On the crane's lift carriage a rope sheave turns in front of a thick steel plate. A flat 4 mm guard goes in front of the sheave so that no hand gets between rope and rim. Design the supports that carry the guard from the plate.

From the plate's front face, forward: the sheave ends at 56 mm and the head of its pin at 64 mm. Everything, screw heads included, must stay within 100 mm, because a moving saddle passes beyond that.

Four supports stand 172 mm either side of the sheave's centre, 60 mm above and below it. The sheave is 298 mm in diameter, and the 10 mm ropes run down to it with their middles 140 mm either side of centre. The carriage's uprights begin at 195 mm.

Allow for a mechanic leaning on the guard: 500 N sideways on one support. The guard comes off for rope changes, with M6 screws from the front. 160 a year.

Round bar is the simplest support here: sawn to length, welded to the plate at one end and tapped at the other.

An 80 mm length puts the guard 24 mm in front of the sheave and 16 mm in front of the pin's head. With the 4 mm guard and a low screw head the stack ends at about 87 mm, inside the 100 mm limit.

The diameter is 20 mm. A 500 N push at the tip gives 40 N·m at the weld, or 51 MPa in S355. It also leaves 17 mm to the rope and 13 mm to the upright, enough to run a weld round the foot. A much thicker bar would lose that room.

The M6 thread is blind and 12 mm deep, so screws go in from the front only. It is tapped after welding, which keeps spatter out of it and lets the four holes be placed to match the guard.

CAD program (build123d, mm):

```python
"""Shield post."""

from build123d import *

PITCH = {3: 0.5, 4: 0.7, 6: 1, 8: 1.25, 10: 1.5, 12: 1.75, 16: 2, 20: 2.5}
SHIELD_POST_D = 20
SHIELD_POST_L = 80
STANDOFF_THREAD = 12
UP = Rot(0, 0, 0)
HANGING = (Align.CENTER, Align.CENTER, Align.MAX)
CUT = Mode.SUBTRACT


def disc(d, z0, z1, *places, mode=Mode.ADD):
    """A cylinder from z0 to z1 on the z axis, or on that of each place."""
    with Locations(*(place * Pos(0, 0, (z0 + z1) / 2) for place in places or [UP])):
        Cylinder(d / 2, abs(z1 - z0), mode=mode)


def blind_thread(d, depth, *places):
    """Tapped holes that go down from each place, with the core drill's run-on and point."""
    core = round(d - PITCH[d], 1)
    drilled = depth + 2 * PITCH[d]
    disc(d, -depth, 0, *places, mode=CUT)
    disc(core, -drilled, 0, *places, mode=CUT)
    with Locations(*(place * Pos(0, 0, -drilled) for place in places)):
        Cone(0, core / 2, 0.3 * core, align=HANGING, mode=CUT)


with BuildPart() as post:
    disc(SHIELD_POST_D, 0, SHIELD_POST_L)
    blind_thread(6, STANDOFF_THREAD, Pos(0, 0, SHIELD_POST_L))

result = post.part
```
